We need a second air cylinder behind the clamp's first one, adding to its pull. Measure from the middle of its front face, x rearward.

- In front: the clamp body, with a 29 mm bore to close off, M6 threads at y/z 16/18 and -16/-18, and a 4 mm dowel at 16/-18. The body's piston stops at x -11 against a 2 mm urethane ring, 25 mm outside, 19.6 inside.
- Inside: a piston for a 28 mm bore, 9 long, stroke 30, on a 10 mm shaft. The shaft's bronze gland presses into a 16 mm seat, 7 deep.
- Behind: a 29 mm plug reaching 12 mm in, with a 32 x 1.8 mm collar, then a flange with M6 screws and a slip hole for a 4 mm dowel at the same y/z places, the screws reaching 12.5 mm in. That dowel is pressed 6 mm into the new cylinder.

Air is at 2 to 7 bar, through G1/8 elbows on the -y side. Closing air feeds the shaft side and must also leave by a second elbow for the body. Opening air enters behind the piston. 300 a year, no special tooling.

A 44 x 46 mm block of 6061, 61 long behind its spigot, is milled and ported, then turned at both ends and anodised.

A 9 mm spigot with an O-ring closes the body's bore, and a 1.2 mm boss on its end centres the urethane ring. The 16 mm gland seat runs right through spigot and floor.

Front and rear screws share the same two corners. Between an 11 mm front lug and a 14 mm rear lug I cut those corners away over 36 mm, so a 25 mm low-head screw can be laid in from the side. A straight bit reaches it through the rear lug's M6 thread. The wall left beside the bore is 4.8 mm, and 4.3 mm where the bore widens to 29 mm at the rear lug; 7 bar stresses it there to 0.7 x 14.5/4.3 = 2.4 MPa.

Three ports lie at x 9, 26.5 and 51.5. The piston passes the middle one, so that port has no passage into the bore. A 3 mm gallery drilled from the front face joins it to the front port, with an O-ring seat at its mouth.

The plug's seat is 2 mm deep, so the flange lands on the cylinder and not on the collar.

CAD program (build123d, mm):

```python
"""Rear cylinder. Origin: the middle of its front face."""

from math import radians, tan
from build123d import *

M5, M6, M8 = 5, 6, 8
PITCH = {M5: 0.8, M6: 1, M8: 1.25}
CLEAR = {M5: 5.5, M6: 6.6}
LEAD = 0.5  # lead-in of seats and spigots
SMALL_LEAD = 0.3  # lead-in of pins and tapped holes
DRILL_POINT = 140
SPIGOT_PLAY = 0.06
WIDTH, HEIGHT = 44, 46
BODY_END_X = 121
CORNER_Y, CORNER_Z = 16, 18
CORNER_SCREWS = [(CORNER_Y, CORNER_Z), (-CORNER_Y, -CORNER_Z)]
DOWEL_AT = (CORNER_Y, -CORNER_Z)
DOWEL_REAM, DOWEL_DRILL, DOWEL_PILOT_D, DOWEL_TIGHT_D, DOWEL_SLIP_D = 6.5, 8, 3.8, 3.98, 4.05
BORE = 28
STROKE = 30
BORE_FLOOR_X, BORE_LEAD, BORE_LEAD_ANGLE = 69, 1.5, 20
PISTON_L = 9
GROOVE_W = 2.7
GROOVE_DEPTH = 1.7
SOCKET_D = 29  # the bore's wider rear end, where the port comes in and the plug seals
GLAND_D = 16
BOSS_D, BOSS_H = 19, 1.2  # centres a shock pad
PAD_T = 2
PORT_D = 9.73
PORT_CORE_D = 8.8
PORT_Z = 14
PORT_TAP, PORT_DEPTH = 7, 9.5
PASSAGE_D, PASSAGE_Z = 3, 11.5
PASSAGE_DEPTH = 19
REAR_L, FRONT_LUG, REAR_LUG = 61, 11, 14
REAR_FLOOR = 7
BEVEL_ANGLE, BEVEL_OFF = 42, 18.8  # the two cut corners: slope, and distance from the axis
REAR_PORTS_X = (9, 26.5, 51.5)
GALLERY_Y = -13.2
GALLERY_SEAL_D = 6
GALLERY_SEAL_DEPTH = 0.8
PLUG_SEAT_D, PLUG_SEAT_DEPTH = 32.5, 2  # deeper than the plug's collar, so that the flange seats on the cylinder
PISTON_X = BORE_FLOOR_X + PAD_T + STROKE + PISTON_L  # rear face of the body's piston at its rear stop; like BODY_END_X and BORE_FLOOR_X, measured from the clamp's pivot
SPIGOT_L = BODY_END_X - PISTON_X - PAD_T
BORE_L = PAD_T + STROKE + PISTON_L - 1


def across(x):
    """The plane at x, with y and z as its axes; its normal is +x."""
    return Plane.YZ.offset(x)


def on_near(y, *places):
    return [Location((x, y, z), (90, 0, 0)) for x, z in places]


def on_rear(x, *places):
    return [Location((x, y, z), (0, 90, 0)) for y, z in places]


def on_front(x, *places):
    return [Location((x, y, z), (0, -90, 0)) for y, z in places]


def half_section(*points):
    """A closed outline of (radius, z), to be revolved about z."""
    with BuildSketch(Plane.XZ) as outline:
        with BuildLine():
            Polyline(*points, close=True)
        make_face()
    return outline.sketch


def hole(*steps, lead=0, point=False):
    """The room of a hole that goes down from z = 0 in steps of (diameter, depth)."""
    points, top = [(0, 0)], 0
    for d, depth in steps:
        points += [(d / 2 + lead, 0), (d / 2, -lead)] if lead and not top else [(d / 2, -top)]
        points.append((d / 2, -depth))
        top = depth
    points.append((0, -top - point * d / 2 / tan(radians(DRILL_POINT / 2))))
    with BuildPart() as room:
        revolve(half_section(*points), Axis.Z)
    return room.part


def tapped(d, depth, drilled=None):
    if drilled:
        return hole((d, depth), (d - PITCH[d], drilled), lead=SMALL_LEAD, point=True)
    return hole((d, depth), lead=SMALL_LEAD)


def port():
    return hole((PORT_D, PORT_TAP), (PORT_CORE_D, PORT_DEPTH), lead=SMALL_LEAD)


def dowel_hole(d):
    return hole((d, DOWEL_REAM), (DOWEL_PILOT_D, DOWEL_DRILL), lead=SMALL_LEAD, point=True)


def bore_profile(depth, mouth=0):
    """(radius, z) down a cylinder to the shaft's way out, with flat lead-ins for the seals."""
    flare, step = BORE_LEAD * tan(radians(BORE_LEAD_ANGLE)), BORE_L - depth
    return [(SOCKET_D / 2 + flare, -mouth), (SOCKET_D / 2, -mouth - BORE_LEAD), (SOCKET_D / 2, step), (BORE / 2, step - BORE_LEAD),
            (BORE / 2, -depth), (GLAND_D / 2 + LEAD, -depth), (GLAND_D / 2, -depth - LEAD)]


def cylinder_bore(depth, mouth=0):
    with BuildPart() as room:
        revolve(half_section((0, -mouth), *bore_profile(depth, mouth), (0, -depth - LEAD)), Axis.Z)
    return room.part


def ring_groove(z, root=SOCKET_D - 2 * GROOVE_DEPTH, width=GROOVE_W):
    """The room of the seal's groove at z on a spigot, plug or piston."""
    with BuildPart() as room:
        with Locations((0, 0, z)):
            Cylinder(SOCKET_D / 2 + 1, width)
            Cylinder(root / 2, width, mode=Mode.SUBTRACT)
    return room.part


def spigot_profile():
    r = (SOCKET_D - SPIGOT_PLAY) / 2
    return [(BOSS_D / 2, SPIGOT_L + BOSS_H), (BOSS_D / 2, SPIGOT_L), (r - LEAD, SPIGOT_L), (r, SPIGOT_L - LEAD), (r, 0)]


def cylinder_spigot():
    with BuildPart() as spigot:
        revolve(half_section((0, SPIGOT_L + BOSS_H), *spigot_profile(), (0, 0)), Axis.Z)
    return spigot.part


with BuildPart() as cylinder:
    with BuildSketch(across(0)):
        Rectangle(WIDTH, HEIGHT)
    extrude(amount=REAR_L)
    with BuildSketch(across(FRONT_LUG)):  # cut corners, which give room to the screws
        with PolarLocations(BEVEL_OFF, 2, start_angle=90 - BEVEL_ANGLE):
            Rectangle(HEIGHT, HEIGHT, align=(Align.MIN, Align.CENTER))
    extrude(amount=REAR_L - FRONT_LUG - REAR_LUG, mode=Mode.SUBTRACT)
    with Locations(*on_front(0, (0, 0))):  # the spigot shuts the body's bore
        add(cylinder_spigot())
        add(ring_groove(SPIGOT_L / 2), mode=Mode.SUBTRACT)
    with Locations(*on_rear(REAR_L, (0, 0))):
        add(hole((PLUG_SEAT_D, PLUG_SEAT_DEPTH)), mode=Mode.SUBTRACT)
        add(cylinder_bore(REAR_L - REAR_FLOOR, PLUG_SEAT_DEPTH), mode=Mode.SUBTRACT)
        add(hole((GLAND_D, REAR_L + SPIGOT_L + BOSS_H)), mode=Mode.SUBTRACT)  # takes the second gland
    with Locations(*on_near(-WIDTH / 2, *[(x, PORT_Z) for x in REAR_PORTS_X])):
        add(port(), mode=Mode.SUBTRACT)
    with Locations(*on_near(-WIDTH / 2, *[(x, PASSAGE_Z) for x in REAR_PORTS_X[::2]])):  # one at each end of the bore
        add(hole((PASSAGE_D, PASSAGE_DEPTH)), mode=Mode.SUBTRACT)
    with Locations(*on_front(0, (GALLERY_Y, PORT_Z))):
        add(hole((GALLERY_SEAL_D, GALLERY_SEAL_DEPTH), (PASSAGE_D, REAR_PORTS_X[1]), point=True), mode=Mode.SUBTRACT)
    with Locations(*on_front(0, *CORNER_SCREWS)):
        add(hole((CLEAR[M6], FRONT_LUG)), mode=Mode.SUBTRACT)
    with Locations(*on_rear(REAR_L, *CORNER_SCREWS)):
        add(tapped(M6, REAR_LUG), mode=Mode.SUBTRACT)
    with Locations(*on_front(0, DOWEL_AT)):
        add(dowel_hole(DOWEL_SLIP_D), mode=Mode.SUBTRACT)
    with Locations(*on_rear(REAR_L, DOWEL_AT)):
        add(dowel_hole(DOWEL_TIGHT_D), mode=Mode.SUBTRACT)

result = cylinder.part
```
